Three of the propane connections on a cutting machine share one male fitting, so 1,200 are needed a year.

- Thread G3/8 left-hand to EN 560, for a union nut of 19 mm across flats. The mating nose seals in a 60° cone, 12 mm wide at the mouth.
- With the union tight, the nut's edge stands 9 mm above the face that the fitting sits on.
- Two fittings are brazed into brass sockets, 12 mm in diameter and 4 mm deep. The third is brazed onto the end of an 8 mm brass tube. One design must serve both.
- Clear gas way of 6 mm.
- Pressure 10 bar.
- The union is tightened and loosened often; the brazed joint must not take that torque.

C360 brass turns cleanly and brazes to the brass around it. Thread and cone are cut in one chucking, so the nose seats squarely.

The lower end serves both joints. Outside it is an 11.9 mm spigot, 4 mm long, which leaves 0.1 mm on diameter for the braze in the socket. Inside it is bored 8.1 mm, 5 mm deep, for the tube. The wall between is 1.9 mm. At 10 bar the 12 mm socket area pushes with 113 N, against 150 mm² of brazed surface: under 1 MPa.

An 18 mm collar sits on the socket's face and sets the depth. Two flats, 16 mm apart, let a second spanner hold it while the union is turned. The collar is 4.5 mm high, so 4.5 mm stays open below the nut. A 14.7 mm neck gives the thread its run-out. The 6 mm bore runs right through.

The part in build123d (millimetres):

```python
"""Fuel nipple."""

from collections import namedtuple
from math import dist, radians, tan
from build123d import *

Bore = namedtuple("Bore", "at way d depth kind lead pitch cone", defaults=("through", 0, None, 90))
Land = namedtuple("Land", "d end first last", defaults=(0, 0))
Gas = namedtuple("Gas", "name d pitch flats collar left tip mouth flange shank")
X, Y, Z = Vector(1, 0, 0), Vector(0, 1, 0), Vector(0, 0, 1)
LOW = (Align.CENTER, Align.CENTER, Align.MIN)
COARSE = {3: 0.5, 4: 0.7, 5: 0.8, 6: 1, 8: 1.25, 10: 1.5}
BRAZE_GAP = 0.1
OXYGEN = Gas("G1/4", 13.16, 1.337, 17, 15, False, 6, 9, 11.2, 9.2)
FUEL = Gas("G3/8 left-hand", 16.66, 1.337, 19, 18, True, 8, 12, 14.5, 12.2)
SOCKET_D = 12
SOCKET_L = 4
TUBE_D = 8
TUBE_IN = 5
NIPPLE_L, NIPPLE_BORE = 18, 6
NIPPLE_COLLAR, NIPPLE_FLAT = 4.5, 1  # a second spanner holds the collar's flats while the union is tightened


def pitch_of(bore):
    return bore.pitch or COARSE[bore.d]


def tap_drill(bore):
    return round(bore.d - pitch_of(bore), 1)


def profile(start, *lands):
    """The (diameter, z) corners of a turned outside."""
    points = []
    for d, end, first, last in (Land(*land) for land in lands):
        (r0, z0), (r1, z1) = (c if isinstance(c, tuple) else (c, c) for c in (first, last))
        for point in ((d - 2 * r0, start), (d, start + z0), (d, end - z1), (d - 2 * r1, end)):
            if not points or dist(point, points[-1]) > 0.001:
                points.append(point)
        start = end
    return points


def axial(z, way, *sizes, **more):
    """A hole on the axis of a turned piece."""
    return Bore((0, 0, z), way * Z, *sizes, **more)


SPIGOT = (SOCKET_D - BRAZE_GAP, 0, 0.3)
NIPPLES = {gas: profile(-SOCKET_L, SPIGOT, (gas.collar, NIPPLE_COLLAR, 0.3), (round(gas.d - 2, 1), 7), (gas.d, NIPPLE_L, 0, 1)) for gas in (OXYGEN, FUEL)}
NIPPLE_BORES = {gas: [axial(NIPPLE_L, -1, NIPPLE_BORE, NIPPLE_L + SOCKET_L, lead=(gas.mouth - NIPPLE_BORE) / 2, cone=60),
                      axial(-SOCKET_L, 1, TUBE_D + BRAZE_GAP, TUBE_IN, "flat")] for gas in (OXYGEN, FUEL)}


def place(origin, z_dir=Z, x_dir=None):
    return Location(Plane(origin, x_dir=x_dir or (Y if abs(Vector(z_dir).X) > 0.01 else X), z_dir=z_dir))


def lathe_section(points):
    """The half section under a list of (diameter, z)."""
    corners = [(0, points[0][1]), *((d / 2, z) for d, z in points if d), (0, points[-1][1])]
    return Face(Wire.make_polygon([(r, 0, z) for r, z in corners]))


def bore_section(bore):
    d, depth, kind = bore.d, bore.depth, bore.kind
    mouth = [(d + 2 * bore.lead, 0), (d, bore.lead / tan(radians(bore.cone / 2)))] if bore.lead else [(d, 0)]
    if kind == "blind tap":
        floor = depth + 2 * pitch_of(bore)
        return [*mouth, (d, depth), (tap_drill(bore), depth), (tap_drill(bore), floor), (0, floor + 0.3 * tap_drill(bore))]
    if kind == "blind":
        return [*mouth, (d, depth), (0, depth + 0.3 * d)]
    return [*mouth, (d, depth + 0.3 * (kind in ("through", "ream", "tap")))]


def drill(bores):
    """Cuts the listed holes in the part that is being built."""
    for bore in bores:
        revolve(place(bore.at, bore.way) * lathe_section(bore_section(bore)), Axis(bore.at, bore.way), mode=Mode.SUBTRACT)


gas = FUEL

with BuildPart() as fitting:
    revolve(lathe_section(NIPPLES[gas]))
    with GridLocations(0, gas.collar, 1, 2):
        Box(gas.collar, 2 * NIPPLE_FLAT, NIPPLE_COLLAR, align=LOW, mode=Mode.SUBTRACT)
    drill(NIPPLE_BORES[gas])

result = fitting.part
```
